One cover closes a transport robot's sides and shoulders and lifts off upward, once the deck, its bellows and the scanner are off. Datum: the floor below the middle of the wheel axle.

- Wheels: 175 mm diameter, axle 87.5 up, outer faces 301 out, rising 9.
- M4 fixings, 54 up: ends 417.5 out, ±202 across; sides 299 out, ±208 along. Four more 194.7 up, ±76 across, 357 and 397 ahead.
- Bumpers: below 46, beyond 270 fore and aft.
- Upper tier: a separate ABS shell, 546 wide, from 341 ahead to 322 behind, glued into the shoulder on a ring below it. It rises to 217 under the lift's bellows, with a brow to 231 in front.
- Lift opening, in that tier: 488 × 555, from 265 ahead to 290 behind.
- Front: dock mouth 150 × 88, centred 89 up; scanner 98 wide, 87 at the wall, from 162 up; stop-button cup 67, 159 left, 160 up; service socket's recess 43 × 66, 110 left, 87.5 up; speaker 148 right, 93 up.
- Rear: battery 244 wide, 46 to 184 up; its door 247 wide, but 292 below 116 up, where it covers two posts; air inlet 60 square, 164 right, 152 up; isolator cup 67, 165 left, 160 up.
- Left side: switch box 165.4 × 93.4, 207 ahead, 115 up; stop-button cup 67, 272 behind, 153 up.
- Both sides: a glued rib, 8 thick, shows through the wall, 87 to 170 up, and through the shoulder; 139 behind the axle on the left, 139 ahead on the right.
- Lamps 16 high at all corners, 164 up.
- Deck underside: 262 up.

Knocks and dust, 5 to 40 °C. 200 a year, without large injection tools.

A shell this size without an injection tool means vacuum forming. ABS sheet is drawn into a hollow tool, so the outside takes the tool's shape. The mean wall is 3.2 mm. The skirt leans 1° to leave the tool, the plan corners have 85 mm radii, and the ledges are blended for the hot sheet. A router then cuts all windows from five sides, and the shell is painted.

The shoulder lies at 198 mm. The wheel arches, of 100 mm radius, reach 187.5 mm and clear the risen tyre by 3.5 mm. That would leave almost no wall under the shoulder's chamfer, which starts at 188 mm, so the shoulder swells to 231 mm over each wheel.

Formed walls vary. The M4 screws therefore get 5.5 mm holes, and 10 mm recesses cut to leave a seat of 2 mm on top and 1.7 mm in the skirt. The skirt starts 26 mm up, and at both ends it is cut back to 46 mm for the bumpers.

The model, in CadQuery:

```python
"""Cover. The front faces -y, and +x is left."""

import math
import cadquery as cq

BODY_W, BODY_L, BODY_R, WAIST_Z = 603, 840, 85, 110  # plan of the body at its waist
DRAFT = 1  # the skirt leans in, to leave the forming tool
COVE_R, EDGE_R, INNER_R = 5, 6, 3.1  # the hot sheet needs blends round the ledge
WALL = 3.2
SKIRT_Z, EAVE_Z, SHOULDER_Z, TIER_Z = 26, 188, 198, 217
TIER_X, TIER_REAR, TIER_FRONT, TIER_CORNER = 273, 322, -341, -308
TIER_R_FRONT, TIER_R_REAR, TIER_FOOT = 55, 20, SHOULDER_Z - WALL
TIER_PLAY = 1
HUMP_Z, HUMP_R, HUMP_X, HUMP_FOOT_R = 79, 152, 281, 10
ARCH_R, ARCH_FOOT, ARCH_X = 100, 87, 240
NOTCH_Y, NOTCH_Z = 270, 46  # the skirt is cut back for the bumpers
SLOT_Y = 139
SLOT_W = 14
SLOT_Z = (87, 170)
SLOT_X = 268
LIGHT_Z, LIGHT_H, LIGHT_X, LIGHT_Y = 164, 16, 210, 316
COVER_SCREW_X, COVER_SCREW_Y, COVER_SCREW_Z, COVER_SEAT, COVER_HOLE = 202, 208, 54, 2, 5.5
GRILLE_X, GRILLE_Z, GRILLE_PITCH, GRILLE_N, GRILLE_D = -148, 93, 5.5, 11, 3
STOP_X = 159
STOP_Z = 160
CUP_D = 67
CUP_Y = 391
SIDE_STOP_Y, SIDE_STOP_Z = 272, 153
ISOLATOR_X = 165
LID_AT = (-207, 115)
LID_W = 166
LID_H = 94
VENT_AT = (164, 152)
VENT_W = 60
RECESS_X = 110
RECESS_Z = 87.5
RECESS_W = 43
RECESS_H = 66
CORNER_X, CORNER_Y = BODY_W / 2 - BODY_R, BODY_L / 2 - BODY_R
SCAN_Z = 162
SCAN_NOTCH, SCAN_BAY, SCAN_BAY_Y = 89, 118, -299
PILLARS = [(s * 76, y) for s in (1, -1) for y in (-357, -397)]
FUNNEL_W = 150
FUNNEL_H = 88
FUNNEL_Z = 89
RAIL_X = 299
BUMPER_Z = 34
RAIL_R = RAIL_X - CORNER_X
RAIL_Y = CORNER_Y + RAIL_R
DECK_Z = 262
BAY_X = (126, 276)
CASTER_H = 105
SHELF_T = 10
WELL_T = 1
CASTER_SEAT = CASTER_H + WELL_T
WHEEL_R = 87.5
BATTERY = (244, 160, 138)
BATTERY_Z = NOTCH_Z
DOOR_PLAY = 1
DOOR_POST = (20, 8)
SHELF_Z = CASTER_SEAT + SHELF_T
SIDES = (1, -1)

# seen from outside, x runs to the right and y up
FRONT, REAR = [cq.Plane((0, -s * CUP_Y, 0), (s, 0, 0), (0, -s, 0)) for s in SIDES]
LEFT, RIGHT = [cq.Plane((s * ARCH_X, 0, 0), (0, s, 0), (s, 0, 0)) for s in SIDES]


def lean(z):
    """How far the skirt stands in from the waist at that height."""
    return (z - WAIST_Z) * math.tan(math.radians(DRAFT))


def tub(foot, wall=0.0):
    """The skirt and its chamfered shoulder, which rises over the wheels; with a wall, the room inside it."""
    step = lean(foot) + wall
    plan = cq.Sketch().rect(BODY_W - 2 * step, BODY_L - 2 * step).vertices().fillet(BODY_R - step)
    skirt = cq.Workplane("XY", origin=(0, 0, foot)).placeSketch(plan).extrude(DECK_Z - foot, taper=DRAFT)

    top, hump_r, foot_r = SHOULDER_Z - wall, HUMP_R - wall, HUMP_FOOT_R + wall
    rise = top + foot_r - HUMP_Z
    foot_y = math.sqrt((hump_r + foot_r) ** 2 - rise**2)
    k = hump_r / (hump_r + foot_r)
    shoulder = (
        cq.Workplane("YZ", origin=(-BODY_W, 0, 0))
        .moveTo(-BODY_L, 0)
        .lineTo(-BODY_L, top)
        .lineTo(-foot_y, top)
        .tangentArcPoint((-k * foot_y, HUMP_Z + k * rise), relative=False)
        .threePointArc((0, HUMP_Z + hump_r), (k * foot_y, HUMP_Z + k * rise))
        .tangentArcPoint((foot_y, top), relative=False)
        .lineTo(BODY_L, top)
        .lineTo(BODY_L, 0)
        .close()
        .extrude(2 * BODY_W)
    )

    def on_rim(edge):
        c = edge.Center()
        return c.z > top - 0.01 and (abs(c.x) > 1 or abs(c.y) > HUMP_R)

    return skirt.intersect(shoulder).edges().filter(on_rim).chamfer(SHOULDER_Z - EAVE_Z - wall * (2 - math.sqrt(2)))


def tier(wall=0.0):
    """The room of the tier, from the eave up."""
    grow = lean(EAVE_Z) - lean(TIER_FOOT) - wall
    x, rear, front = TIER_X + grow, TIER_REAR + grow, TIER_FRONT - grow
    bow = TIER_CORNER - TIER_FRONT
    bow_r = (TIER_X**2 + bow**2) / (2 * bow) + grow
    corner = front + bow_r - math.sqrt(bow_r**2 - x**2)
    return (
        cq.Workplane("XY", origin=(0, 0, EAVE_Z))
        .moveTo(x, corner)
        .lineTo(x, rear)
        .lineTo(-x, rear)
        .lineTo(-x, corner)
        .threePointArc((0, front), (x, corner))
        .close()
        .extrude(DECK_Z - EAVE_Z)
        .edges("|Z").edges("<Y").fillet(TIER_R_FRONT + grow)
        .edges("|Z").edges(">Y").fillet(TIER_R_REAR + grow)
    )


def headroom(wall):
    """The room over the bellows' ledge, between the humps"""
    half = [(HUMP_X + wall, TIER_Z - wall), (HUMP_X + wall + 2, DECK_Z)]
    return (
        cq.Workplane("XZ", origin=(0, BODY_L, 0))
        .polyline(half + [(-x, z) for x, z in half[::-1]])
        .close()
        .extrude(2 * BODY_L)
        .edges("|Y").edges("<Z").fillet(COVE_R + wall)
    )


def cover_skin(foot, wall=0.0):
    """The cover's outside as one solid; with a wall, its inside."""
    x = HUMP_X + wall + 2
    ledge_rim = cq.selectors.BoxSelector((-x, -HUMP_R, TIER_Z - wall - 1), (x, HUMP_R, DECK_Z))
    return (
        tub(foot, wall)
        .cut(headroom(wall))
        .edges("not |Y").edges(ledge_rim).fillet(INNER_R if wall else EDGE_R)
    )


def windows(plane, spots, w, h, r=2.2):
    """Tool: rectangular openings; corners of all routed windows are rounded."""
    tool = cq.Workplane(plane).pushPoints(spots).rect(w, h).extrude(BODY_R)
    return tool.edges(cq.selectors.ParallelDirSelector(plane.zDir)).fillet(r)


def rounds(plane, x, y, d):
    """Tool: a round opening."""
    return cq.Workplane(plane).pushPoints([(x, y)]).circle(d / 2).extrude(BODY_R)


def door_opening(play, foot):
    """The opening of the battery door, with a wing over each post"""
    wing, leaf = BAY_X[0] + DOOR_POST[0] + play, BATTERY[0] / 2 + 1.5 + play
    step, top = SHELF_Z + play, BATTERY_Z + BATTERY[2] + 1.5 + play
    half = [(wing, foot), (wing, step), (leaf, step), (leaf, top)]
    return (
        cq.Workplane(REAR)
        .polyline(half + [(-x, z) for x, z in half[::-1]])
        .close()
        .extrude(BODY_R)
        .edges("|Y").fillet(4)
    )


part = cover_skin(SKIRT_Z).cut(cover_skin(SKIRT_Z, WALL)).cut(tier(-TIER_PLAY))

# openings of the top
above = cq.Workplane("XY", origin=(0, 0, EAVE_Z))
part = part.cut(above.pushPoints([(0, SCAN_BAY_Y - 65)]).rect(SCAN_BAY, 130).extrude(DECK_Z - EAVE_Z))
part = part.cut(
    above.pushPoints([(s * (SLOT_X + 22), s * SLOT_Y) for s in SIDES]).rect(44, SLOT_W - 1).extrude(DECK_Z - EAVE_Z)
)

# openings of the front wall
part = (
    part.cut(rounds(FRONT, STOP_X, STOP_Z, CUP_D))
    .cut(windows(FRONT, [(0, FUNNEL_Z - 10)], FUNNEL_W + 1, FUNNEL_H + 21, 6.5))
    .cut(windows(FRONT, [(RECESS_X, RECESS_Z)], RECESS_W, RECESS_H))
    .cut(windows(FRONT, [(0, SCAN_Z - 1 + 18)], SCAN_NOTCH, 36, 3))
)

# openings of the rear wall
part = (
    part.cut(rounds(REAR, -ISOLATOR_X, STOP_Z, CUP_D))
    .cut(door_opening(DOOR_PLAY, BUMPER_Z))
    .cut(windows(REAR, [VENT_AT], VENT_W, VENT_W))
)

# openings of the left wall
part = part.cut(windows(LEFT, [LID_AT], LID_W, LID_H)).cut(rounds(LEFT, SIDE_STOP_Y, SIDE_STOP_Z, CUP_D))

for s, end, side in zip(SIDES, (FRONT, REAR), (LEFT, RIGHT)):
    part = part.cut(windows(end, [(t * (LIGHT_X + 10), LIGHT_Z) for t in SIDES], 20, LIGHT_H))
    part = part.cut(rounds(side, 0, WHEEL_R, 2 * ARCH_R))
    part = part.cut(cq.Workplane(side).rect(2 * ARCH_FOOT, ARCH_R).extrude(BODY_R))
    part = part.cut(windows(side, [(SLOT_Y, sum(SLOT_Z) / 2)], SLOT_W, SLOT_Z[1] - SLOT_Z[0]))
    notch = cq.Workplane("XY").box(BODY_L, BODY_W, NOTCH_Z, centered=(True, True, False))
    part = part.cut(notch.translate((0, s * (NOTCH_Y + BODY_W / 2), 0)))
    lights = (  # light windows, round the corners
        cq.Workplane("YZ", origin=(s * CORNER_X, 0, 0))
        .pushPoints([(t * (LIGHT_Y + BODY_R), LIGHT_Z) for t in SIDES])
        .slot2D(2 * BODY_R, LIGHT_H)
        .extrude(s * 2 * BODY_R)
    )
    part = part.cut(lights)

part = (
    part.edges("|X")
    .filter(lambda e: abs(abs(e.Center().y) - NOTCH_Y) + abs(e.Center().z - NOTCH_Z) < 0.01)
    .fillet(2.2)
)

# cover screws, two on each end and two on each side
for s in SIDES:
    out = COVER_SEAT + WALL
    end = cq.Plane((0, -s * (RAIL_Y + out), 0), (s, 0, 0), (0, -s, 0))
    side = cq.Plane((s * (RAIL_X + out), 0, 0), (0, s, 0), (s, 0, 0))
    for plane, x in ((end, COVER_SCREW_X), (side, COVER_SCREW_Y)):
        part = (
            part.copyWorkplane(cq.Workplane(plane))
            .pushPoints([(t * x, COVER_SCREW_Z) for t in SIDES])
            .cboreHole(COVER_HOLE, 10, WALL, 2 * WALL)
        )

grille = (
    cq.Workplane("XZ", origin=(GRILLE_X, -CUP_Y, GRILLE_Z))
    .rarray(GRILLE_PITCH, GRILLE_PITCH, GRILLE_N, GRILLE_N)
    .circle(GRILLE_D / 2)
    .extrude(40)
)
part = part.cut(grille)

part = (
    part.copyWorkplane(cq.Workplane("XY", origin=(0, 0, SHOULDER_Z)))
    .pushPoints(PILLARS)
    .cboreHole(COVER_HOLE, 10, WALL - COVER_SEAT)
)

result = part
```
